A robot's electronics sit in an open tray, and its rear wall must carry the stop switch. The wall stands on the tray's floor between two side walls 128 mm apart, which have clearance holes for M3 screws 7 and 23 mm above the floor; the floor has two more, 42 mm to either side of the tray's middle. The switch has an M16 × 1 thread 12 mm long, and its axis must lie 47.5 mm from the middle, toward the robot's centre, and 17 mm above the floor. People will hit its button with the palm, at perhaps 100 N. The side walls are 30 mm high. One a year.

The screws into its edges set this wall's thickness. An M3 thread in the edge of a 6 mm plate leaves 1.5 mm on each side; thinner sheet would need flanges or corner blocks. So it is sawn from 6 mm aluminium flat bar, 128 mm long and 30 mm high, level with the side walls.

The same 6 mm gives the M16 × 1 switch six turns of thread. It screws straight into the wall and needs no nut inside the crowded tray.

Four M3 holes in the ends and two in the lower edge, each tapped 7 mm deep, take the palm's push into the side walls and floor. The switch sits near one end, so I checked the metal left round its hole: the nearest screw hole's tip stays about 1.7 mm away. Deeper threads there would break into it.

CAD program (build123d, mm):

```python
"""Switch wall."""

from build123d import *

PITCH = {2: 0.4, 3: 0.5, 4: 0.7, 5: 0.8}
TRAY = (140, 200, 30)
TRAY_GAP = 7
WALL_T = 6
WALL_SCREW_Z = (7, 23)
FLOOR_SCREWS = (42, 68)
STOP_SWITCH = (16, 28)
STOP_AT = (26, 17)
X = Vector(1, 0, 0)
Y = Vector(0, 1, 0)
Z = Vector(0, 0, 1)
UPWARD, DOWNWARD = (Align.CENTER, Align.CENTER, Align.MIN), (Align.CENTER, Align.CENTER, Align.MAX)
BOTH = (1, -1)
TRAY_X = (TRAY_GAP + TRAY[0]) / 2


def drill(spots, way, d, depth):
    with Locations(*[Plane(spot, z_dir=way) for spot in spots]):
        Cylinder(d / 2, depth, align=DOWNWARD, mode=Mode.SUBTRACT)


def tap(spots, way, size, depth, blind=True):
    drill(spots, way, size, depth)
    if blind:
        drill(spots, way, size - PITCH[size], depth + 2 * PITCH[size])


def tray_end(x, z, thread):
    half = TRAY[0] / 2 - WALL_T
    with BuildPart() as wall:
        Box(2 * half, WALL_T, TRAY[2], align=UPWARD)
        for s in BOTH:
            tap([(s * half, 0, height) for height in WALL_SCREW_Z], X * s, 3, 7)
        tap([(s * FLOOR_SCREWS[0], 0, 0) for s in BOTH], -Z, 3, 7)
        tap([(x - TRAY_X, WALL_T / 2, z)], Y, thread, WALL_T, blind=False)
    return wall.part


result = tray_end(*STOP_AT, STOP_SWITCH[0])
```
